Our prosthetic foot has a C-shaped leaf spring, open to the front, 36 mm wide. Under the ankle its two limbs would close too far on their own. Design the elastic link that stands between them there.

The limbs' inner faces are flat and 47 mm apart. One vertical line is the datum. On it, an M8 screw comes down through the upper limb and reaches 8 mm past its face, and an M6 screw comes up through the lower limb and reaches 6 mm. The inside of the C's bend is 40 mm behind that line; the front is open.

At toe-off the foot carries 1 kN and 137 N m for a 100 kg wearer. Assume that your part takes all of it, though the C shares it. It repeats at every step. No tooling money; 150 a year.

A closed ring can give a little and still carry load both ways, and a flat profile can be cut from 7075-T6 plate without tooling.

The outline is 50 mm long and fills the 47 mm gap. Its 10 mm corners leave seats 30 mm long against the limbs. The middle of its back stays 15 mm clear of the C's bend. The corners come much closer: the bend, a half circle across the gap, begins 16.5 mm behind the line, only 1.5 mm past the seats. It is 30 mm wide, 3 mm inside the limbs on each side.

The opening is a slot, 41 x 19 mm. That leaves 14 mm above and below, more than the full reach of both screws, which thread straight into it. The sides thin to 4.5 mm, where the ring bends.

Taken as a push and a pull in the two sides, 45.5 mm apart, 137 N m makes 3.0 kN. With half the weight that is 3.5 kN on 30 x 4.5 mm, or 26 MPa. Bending of the sides comes on top and has to be tested.

The moment also has to pass through the seats. Each has one screw in its middle and its front edge 15 mm ahead, so 137 N m pushes on that edge with 9.1 kN and, less the weight, pulls on the screw with 8.1 kN. In the M6 that is 400 MPa at every step, less than a 10.9 screw is tightened to, so it has to be one, tightened to 14 N m. Half the moment, 68.5 N m, also bends the wall beside the M8 hole, where 22 x 14 mm is left: 95 MPa, while smooth 7075-T6 endures some 160 MPa. The thread's notch raises the 95 MPa, so the test has to cover this wall too.

A 50 mm circle, flattened to the gap, with a 41 x 31 mm slot would give more. But its seats are only 17 mm long, with the edge 8.5 mm ahead of the screw. That makes 15 kN on the screw, or 750 MPa in the M6, more than even a 10.9 is tightened to, and 290 MPa in a wall of 8 mm.

The model, in build123d:

```python
"""Control ring. The datum line is the z axis and the front is -y; z = 0 lies 28 mm above the upper limb's inner face."""

import math
from collections import namedtuple
from build123d import *

Bore = namedtuple("Bore", "at along d depth kind pitch through", defaults=("drill", 0, False))
Z = Vector(0, 0, 1)


def tan(angle):
    return math.tan(math.radians(angle))


SEAL_LEAD = 20  # degrees, half angle of the lead-in cones that drill() can cut; this part has none
SPRING_T = 7
C_TOP = -21
C_FLOOR = -75
CONTROL_FLAT = (C_TOP - SPRING_T - C_FLOOR) / 2
CONTROL_HALF, CONTROL_OUT, CONTROL_R, CONTROL_IN, CONTROL_PAD, CONTROL_Z = 15, 25, 10, 20.5, 9.5, C_FLOOR + CONTROL_FLAT
CONTROL_HOLES = [Bore(Z * (CONTROL_Z + s * CONTROL_FLAT), Z * -s, d, CONTROL_FLAT - CONTROL_PAD, "tap", pitch, True)
                 for s, d, pitch in ((1, 8, 1.25), (-1, 6, 1))]


def drill(holes):
    """Cuts holes in the open part. A blind thread has its core hole 1.5 pitches deeper, a blind reamed hole its pilot."""
    cutters = []
    for h in holes:
        mouth = Plane(Vector(h.at), z_dir=h.along)
        if h.kind == "sink":
            cutters.append(Solid.make_cone(h.d / 2, 0, h.depth, mouth))
            continue
        if h.kind == "lead":
            cutters.append(Solid.make_cone(h.d / 2 + h.depth * tan(SEAL_LEAD), h.d / 2, h.depth, mouth))
            continue
        cutters.append(Solid.make_cylinder(h.d / 2, h.depth, mouth))
        if h.kind == "tap" and not h.through:
            cutters.append(Solid.make_cylinder((h.d - h.pitch) / 2, h.depth + 1.5 * h.pitch, mouth))
        if h.kind == "ream" and not h.through:
            cutters.append(Solid.make_cylinder(h.d / 2 - 0.1, h.depth + 0.5, mouth))
    for cutter in cutters:
        add(cutter, mode=Mode.SUBTRACT)


with BuildPart() as ring:
    with BuildSketch(Plane.YZ.shift_origin((0, 0, CONTROL_Z))):
        RectangleRounded(2 * CONTROL_OUT, 2 * CONTROL_FLAT, CONTROL_R)
        SlotOverall(2 * CONTROL_IN, 2 * CONTROL_PAD, mode=Mode.SUBTRACT)
    extrude(amount=CONTROL_HALF, both=True)
    drill(CONTROL_HOLES)

result = ring.part
```
